On the back of an engraving mill's moving carriage we need a bracket for a small circuit board and for the end of a flat cable. Datum: the carriage's rear face x 0, its centre line y 0, and z 0 on top of the bushing block below.

The carriage ends at z 15.5 and is tapped M3 at y ±14, z 11. The board, 30 x 100 mm, covers x 5 to 35 and y −77 to 23, on M3 press-in standoffs at (29, −71), (11, −37) and (29, 17). The cable is 20.5 mm wide and 1.3 thick. It runs along y, centred on x 53.5, and is held at y 16 by a tie 3.6 mm wide.

The carriage travels ±150 mm at 50 mm/s, and the cable may tug with 10 N. A fixed bridge stands at x 68, a side wall comes as near as y −82, and a cover lies at z 36. Yearly need: 300.

One blank with one bend does both jobs: a short leg against the carriage, and a shelf 1 mm above the bushing block. It is laser-cut from 1.9 mm steel and zinc plated.

The shelf is 48 mm wide and ends at x 63.75, exactly at the cable's outer edge. The tie then needs only one slot, 2 x 6 mm at the inner edge, and goes round the end of the sheet on the other side. Outside the tie, 3 mm is left to the bridge. A wing runs out to y −77 under the board, 5 mm short of the wall at the end of the travel.

A tug of 10 N at 64 mm gives 640 N mm at the bend; over 48 x 1.9 mm that is 22 MPa, so the sheet needs no rib. The standoffs press into 4.2 mm holes.

CAD program (CadQuery, mm):

```python
"""Cable arm. Carries the carriage board and the moving end of the flat cable, whose tie goes through the slot and round the rear edge.

The part's x and y are the brief's; its z is the machine's, in which the top of the bushing block lies at 361.
The constants give x in the machine's frame too, in which the carriage's rear face lies at -168.
"""

import cadquery as cq

STRIP_T = 1.9
DECK_R = 2
CLEAR = {3: 3.4, 4: 4.5, 5: 5.5}
CLINCH_D = 4.2  # hole for M3 clinch nuts and standoffs
BOTH = (-1, 1)
BLOCK = 36
NUT_REACH = 27
BED = 41  # from the axis of the carriage's lead screw to the bridge
X_SHAFT_X = -150
CARRIAGE_X = X_SHAFT_X - BLOCK / 2
X_SCREW_X = CARRIAGE_X + NUT_REACH
BRIDGE_X = X_SCREW_X + BED
SHELF_W = 29
RIBBON_W = 20.5
RIBBON_X = BRIDGE_X - SHELF_W / 2
TIE_SLOT = (6, 2)
CARRIAGE_Z = (208.5, 376.5)
ARM_W, ARM_Z, ARM_HOLES, ARM_TIE_Y = 48, 362, [(s * 14, 372) for s in BOTH], 16
LINK_SIZE, LINK_AT, LINK_HOLES = (30, 100), (CARRIAGE_X + 20, -27), [(9, -44), (-9, -10), (9, 44)]

LINK_POSTS = [(LINK_AT[0] + u, LINK_AT[1] + v) for u, v in LINK_HOLES]

near, far = (RIBBON_X + s * RIBBON_W / 2 - CARRIAGE_X for s in BOTH)
root, edge, end = STRIP_T + DECK_R, LINK_AT[0] + LINK_SIZE[0] / 2 - CARRIAGE_X, LINK_AT[1] - LINK_SIZE[1] / 2

arm = (
    cq.Workplane("XZ")
    .moveTo(0, CARRIAGE_Z[1])
    .lineTo(0, ARM_Z + root)
    .tangentArcPoint((root, ARM_Z), relative=False)
    .lineTo(far, ARM_Z)
    .lineTo(far, ARM_Z + STRIP_T)
    .lineTo(root, ARM_Z + STRIP_T)
    .tangentArcPoint((STRIP_T, ARM_Z + root), relative=False)
    .lineTo(STRIP_T, CARRIAGE_Z[1])
    .close()
    .extrude(ARM_W / 2, both=True)
)

deck = cq.Workplane("XY", origin=(0, 0, ARM_Z))
tongue = (
    deck.center((root + edge) / 2, end / 2)
    .rect(edge - root, -end)
    .extrude(STRIP_T)
    .edges("|Z")
    .edges("<Y")
    .fillet(3)
)
arm = arm.union(tongue)

arm = arm.cut(cq.Workplane("YZ").pushPoints(ARM_HOLES).circle(CLEAR[3] / 2).extrude(STRIP_T))
arm = arm.cut(
    cq.Workplane("XY", origin=(0, 0, ARM_Z))
    .pushPoints([(x - CARRIAGE_X, y) for x, y in LINK_POSTS])
    .circle(CLINCH_D / 2)
    .extrude(STRIP_T)
)
arm = arm.cut(
    cq.Workplane("XY", origin=(near - TIE_SLOT[1] / 2, ARM_TIE_Y, ARM_Z))
    .rect(*TIE_SLOT[::-1])
    .extrude(STRIP_T)
)

result = arm
```
